This rod carries the thrust of a small screw actuator out to a crosshead. Heights are from its inner end.

- Drive nut at the inner end: M6 x 0.5 outside, 5.6 mm long, ending in a plain nose 5.3 mm across and 1.5 mm long
- A 4 mm lead screw reaches up to 21.6 mm into the rod
- Chamber: 7.6 mm bore with a groove 5.2 mm wide, reaching 6.5 mm from the axis; the groove also holds a position strip, face 5.65 mm from the axis, read by a wiper on the rod
- Guide: 6 mm bore, 3 mm long; at full extension its inner end is at 6.7 mm
- Crosshead: seats at 27.5 mm, must not turn, held by an M3 screw
- Loads: 100 N either way, 53 mN m of torque, up to 1.1 N m of tipping in a jam
- Stroke 15.9 mm; 500 a year

The nut needs more room than the guide allows, so the rod has a head. It follows the chamber's section with 0.06 mm a side, and the groove keys it against the screw's torque. At 6.2 mm long it covers the nut and stops 0.5 mm short of the guide. A flat 4 mm from the axis carries the wiper.

The shank is ground to 5.94 mm for the guide. A 4.2 mm bore, 22.3 mm deep, clears the screw by 0.7 mm at the end and stores grease. In a jam the hollow section sees 1,100 / 15.4 = 71 MPa in bending.

The outer end is a 4.2 x 5.2 mm key, 1.7 mm long, with an M3 thread. The key stops the crosshead from turning. It is the weakest section: a jam gives 1,100 / 11 = 100 MPa there.

The material is 303 stainless. The rod is turned and bored, then milled at key and head.

CAD program (CadQuery, mm):

```python
"""Push rod."""

import cadquery as cq

PITCH = {1.6: 0.35, 2: 0.4, 2.5: 0.45, 3: 0.5, 4: 0.9, 6: 0.5, 8: 0.75, 10: 0.5}  # 4: the lead thread, with the 60 degree flanks of the coarsest tap
SMALL_LEAD_IN = 0.15
ROD_KEY = (4.2, 5.2)
ROD_KEY_RADIUS = 1.3
ROD_KEY_LENGTH = 1.7
CHAMBER_D = 7.6
CHAMBER_X = 6.5
KEY_WIDTH = 5.2
KEY_BLEND = 1.6
NUT_D = 6
NUT_LENGTH = 5.6
HEAD_LENGTH, HEAD_X, HEAD_PLAY = 6.2, 4, 0.12  # the rod's head, which holds the nut
ROD_D, ROD_LENGTH, ROD_BORE, ROD_THREAD, ROD_PLAY = 6, 27.5, 4.2, (3, 5.2), 0.06
NUT_THREAD = NUT_LENGTH - 1.5 * PITCH[NUT_D]  # its depth in the rod


def rod_key(length, play=0):
    return (
        cq.Workplane("XY")
        .rect(ROD_KEY[0] + play, ROD_KEY[1] + play)
        .extrude(length)
        .edges("|Z")
        .fillet(ROD_KEY_RADIUS + play / 2)
    )


def chamber(length, play=0):
    """The rod's head slides in it, keyed by the groove that also holds the position strip."""
    width = KEY_WIDTH - play
    slot_x = CHAMBER_X / 4
    spacing = 2 * (CHAMBER_X - KEY_WIDTH / 2 - slot_x)
    groove = cq.Workplane("XY").center(slot_x, 0).slot2D(spacing + width, width).extrude(length)
    return (
        cq.Workplane("XY")
        .circle((CHAMBER_D - play) / 2)
        .extrude(length)
        .union(groove)
        .edges("|Z")
        .edges("<X")
        .fillet(KEY_BLEND)
    )


def head():
    beyond = (
        cq.Workplane("YZ", origin=(HEAD_X, 0, 0))
        .rect(2 * CHAMBER_D, 4 * HEAD_LENGTH)
        .extrude(CHAMBER_X)
    )
    return chamber(HEAD_LENGTH, HEAD_PLAY).cut(beyond)


shaft = (
    cq.Workplane("XY")
    .circle((ROD_D - ROD_PLAY) / 2)
    .extrude(ROD_LENGTH - ROD_KEY_LENGTH)
    .faces(">Z")
    .edges()
    .chamfer(SMALL_LEAD_IN)
)

rod = head().union(shaft).union(rod_key(ROD_LENGTH))
rod = rod.faces("<Z").workplane(origin=(0, 0, 0)).hole(ROD_THREAD[0])
rod = rod.faces("<Z").workplane(origin=(0, 0, 0)).hole(NUT_D, NUT_THREAD)
rod = (
    rod.faces("<Z")
    .workplane(origin=(0, 0, 0))
    .cboreHole(ROD_BORE, NUT_D - PITCH[NUT_D], NUT_LENGTH, ROD_LENGTH - ROD_THREAD[1])
)

result = rod
```
